At the front of an electric actuator, 4,000 a year, this piece holds the scraper (25 x 30 x 4 mm), the bushing (32.05 mm outside, 20 long) and a TPU bumper (31.8 mm outside, 3 thick) round a 25 mm rod. Measured from the housing's front face, its seat is 45 mm in diameter down to a shoulder at 17 mm, where the bore narrows to 40 mm; a retaining ring's rear face stands at 4.5 mm, and the piston must meet the bumper at 33 mm. When the rod overruns, the piston presses forward on the bumper with up to 1,200 N, and on the way back the rod drags the bushing rearward.

The rod must run true to the housing, so seat, scraper bore and bushing bore are turned from 6061-T6 bar in one chucking.

A flange 12.5 mm long fills the space between ring and shoulder. Behind it a 39 mm tail enters the 40 mm bore. The length of 27 mm adds up from a 1.5 mm lip, 4 for the scraper, 20 for the bushing and 1.5 to locate the bumper, which stands 1.5 mm proud and meets the piston at 33 mm.

The step from 32 to 30 mm takes the forward load from the bushing, and the bushing traps the scraper against the lip. Rearward only the press fit holds, so the 32 mm bore is made to H7. Pressing swells the cover by about 0.03 mm; the outside is therefore 44.92 mm, which keeps some play in the seat.

CAD program (CadQuery, mm):

```python
"""Rod cover. Z points to the rear; z = 0 is its front end, on the retaining ring, 4.5 mm behind the housing's front face."""

import cadquery as cq

lead_in = 0.5
seat_d = 45
front_seat_l = 17
ring_y = 2.75
ring_t = 1.75
cover_play = 0.08
cover_y, cover_l, cover_tail_d = ring_y + ring_t, 27, 39
lip_d, lip_l, seal_d, seal_l = 25.5, 1.5, 30, 4
bush_d = 32


def turned(*outline):
    """Half section (diameter, z), revolved about Z."""
    half = cq.Workplane("XZ").polyline([(d / 2, z) for d, z in outline]).close()
    return half.revolve(360, (0, 0, 0), (0, 1, 0))


def rod_cover_outline():
    d, flange_l, step = seat_d - cover_play, front_seat_l - cover_y, lip_l + seal_l
    outside = [(d - 0.6, 0), (d, 0.3), (d, flange_l - lead_in), (d - 2 * lead_in, flange_l), (cover_tail_d, flange_l),
               (cover_tail_d, cover_l - 1), (cover_tail_d - 2, cover_l)]
    inside = [(bush_d + 2 * lead_in, cover_l), (bush_d, cover_l - lead_in), (bush_d, step), (seal_d + 0.6, step), (seal_d, step - 0.3),
              (seal_d, lip_l), (lip_d, lip_l), (lip_d, 0)]
    return outside, inside


outside, inside = rod_cover_outline()
cover = turned(*outside, *inside)

result = cover
```
